Beside each power socket of a servo motor stands a protective earth contact, which must connect before the live contacts and part after them. Heights are from its seat on the drive's case.

- Seat: bare aluminium, 8 mm across, with an M4 hole threaded 8.1 mm deep.
- The cable plug's earth contact takes a round pin of 4 mm.
- The live contacts' tips are 6.8 mm up; earth should lead by at least 2 mm.
- The plug may push sideways as it goes on.
- The joint with the case must carry fault current and not rely on the thread alone.
- Fitted with an ordinary spanner or socket.
- 5,000 a year, two in each motor.

Brass C360 conducts well and turns quickly. Starting from 6 mm hexagon bar, the spanner flats are there already and need no milling.

The pin is 4 mm across and ends 9.3 mm above the seat, 2.5 mm higher than the live contacts. A 0.5 mm chamfer leads the plug on.

The hexagon is left as a collar 2.5 mm high. It is pressed flat on the bare seat, so current passes through its face as well as the thread, and side load is taken by the collar's width. Its corners measure 6.9 mm and stay within the 8 mm seat.

Below it is an M4 stud 7 mm long, which does not reach the end of the thread in the case. A relief 3.1 mm across and 1.2 long under the collar clears the thread's run-out, so that the collar seats fully.

CAD program (CadQuery, mm):

```python
"""Earth pin. The earth contact; its hexagon collar is screwed down on a bright seat in the case, and carries current and side load."""

import math

import cadquery as cq

EARTH_D = 4
EARTH_Z = 100.5
EARTH_SEAT_Z = 91.2

EARTH_H, EARTH_THREAD, EARTH_THREAD_L, EARTH_RELIEF, EARTH_RELIEF_L = EARTH_Z - EARTH_SEAT_Z, 4, 7, 3.1, 1.2
EARTH_HEX, EARTH_HEX_H = 6, 2.5
EARTH_STUD = [(-EARTH_THREAD_L, EARTH_RELIEF / 2), (0.5 - EARTH_THREAD_L, EARTH_THREAD / 2), (-EARTH_RELIEF_L, EARTH_THREAD / 2)]
EARTH_TIP = [(EARTH_HEX_H, EARTH_D / 2), (EARTH_H - 0.5, EARTH_D / 2), (EARTH_H, EARTH_D / 2 - 0.5)]

pin = (
    cq.Workplane("ZX")
    .polyline([(-EARTH_THREAD_L, 0), *EARTH_STUD, (-EARTH_RELIEF_L, EARTH_RELIEF / 2), (0, EARTH_RELIEF / 2), *EARTH_TIP, (EARTH_H, 0)])
    .close()
    .revolve(360, (0, 0), (1, 0))
)
collar = cq.Workplane("XY").polygon(6, EARTH_HEX / math.cos(math.pi / 6)).extrude(EARTH_HEX_H)

result = pin.union(collar)
```
